Two of these, face to face, form the rim for a 2.50-4 pneumatic tyre with inner tube, 220 mm in diameter, run at 1 bar on a sewer crawler. From the parting face on the wheel's axis, the tyre needs a bead seat of 100.8 mm and a flange 26.75 mm out; the hub offers a 29.95 mm spigot and four M5 threads on a 41 mm circle, and the tube's bent valve, about 8 mm thick, runs along the axis at 41 mm radius. The wheel carries 150 N, up to 105 N sideways at its tread and 11 N m in wet grit, and 1,200 halves are needed a year.

Small tyres have stiff beads that are hard to lever over a flange, so the rim splits in the middle and the tyre is laid between the halves. Both are the same piece, turned from 6061-T6 and anodised.

The 4 mm web lies at the parting face, where the two webs clamp together on the hub. The barrel is 3.4 mm thick, and a 4 mm flange of 122 mm diameter holds the bead. Air at 1 bar on the tyre's side could push the halves apart with at most 0.1 MPa x 30,000 mm² = 3 kN, or 750 N for each M5 screw. The same screws fasten the rim to the hub, so whoever undoes them with the tyre full sets that force free. "DEFLATE BEFORE LOOSENING SCREWS" is therefore engraved 0.3 mm deep in the web's face away from the parting face, in letters 4 mm high on an 80 mm circle, opposite the valve.

A slot 10 mm wide and 5 mm deep is milled into the parting face. It cuts through the web, so the valve passes and can be reached from outside.

CAD program (CadQuery, mm):

```python
"""Rim half. The parting face lies on z = 0."""

import math
import cadquery as cq

THREADS = {2: (0.4, 2.4, 4.4), 2.5: (0.45, 2.9, 5), 3: (0.5, 3.4, 6), 4: (0.7, 4.5, 8), 5: (0.8, 5.5, 10), 6: (1, 6.6, 11), 8: (1.25, 9, 15)}
LEAD = 0.5  # lead-in chamfer
BEAD_D, RIM_W, FLANGE_D, FLANGE_T, WEB_T, BARREL_T = 100.8, 53.5, 122, 4, 4, 3.4  # ETRTO rim 2.10-4, for a 2.50-4 tyre
VALVE_R, VALVE_SLOT = 41, (10, 5)
SPIGOT_D = 30
RIM_PCD = 41
WARNING, WARNING_D, WARNING_TYPE = "DEFLATE BEFORE LOOSENING SCREWS", 80, (5.6, 0.3)  # type size, which makes capitals 4 high, and depth


def text_on_circle(text, diameter, size, depth, z):
    """Solid letters standing on z, with their tops towards the centre and the middle of the text on -x."""
    letters = []
    for letter in cq.Compound.makeText(text, size, depth).Solids():
        x = letter.BoundingBox().center.x
        angle = 270 + math.degrees(x / (diameter / 2))
        turn = cq.Location((0, 0, z), (0, 0, 1), angle)
        letters.append(letter.moved(turn * cq.Location((-x, -diameter / 2, 0))))
    return cq.Compound.makeCompound(letters)


flange, inside = RIM_W / 2, BEAD_D - 2 * BARREL_T
top = flange + FLANGE_T
spigot_r, bead_r, flange_r, inside_r = SPIGOT_D / 2, BEAD_D / 2, FLANGE_D / 2, inside / 2

rim = (
    cq.Workplane("XZ")
    .polyline([
        (spigot_r + LEAD, 0), (bead_r - LEAD, 0), (bead_r, LEAD),
        (bead_r, flange),
        (flange_r - 1.5, flange), (flange_r, flange + 1.5),
        (flange_r, top - 1.5), (flange_r - 1.5, top),
        (inside_r + 2, top), (inside_r, top - 2),
        (inside_r, WEB_T + 1), (inside_r - 1, WEB_T),
        (spigot_r + LEAD, WEB_T), (spigot_r, WEB_T - LEAD),
        (spigot_r, LEAD),
    ])
    .close()
    .revolve(360, (0, 0, 0), (0, 1, 0))
)

screw_holes = (
    cq.Workplane("XY")
    .polarArray(RIM_PCD / 2, 45, 360, 4)
    .circle(THREADS[5][1] / 2)
    .extrude(WEB_T)
)
rim = rim.cut(screw_holes)

w, deep = VALVE_SLOT
slot_start = VALVE_R - w / 2
valve_slot = (
    cq.Workplane("XY")
    .center((slot_start + BEAD_D) / 2, 0)
    .slot2D(BEAD_D - slot_start, w)
    .extrude(deep)
)
rim = rim.cut(valve_slot)

size, engraved = WARNING_TYPE
rim = rim.cut(text_on_circle(WARNING, WARNING_D, size, engraved, WEB_T - engraved))  # its middle lies opposite the valve

result = rim
```
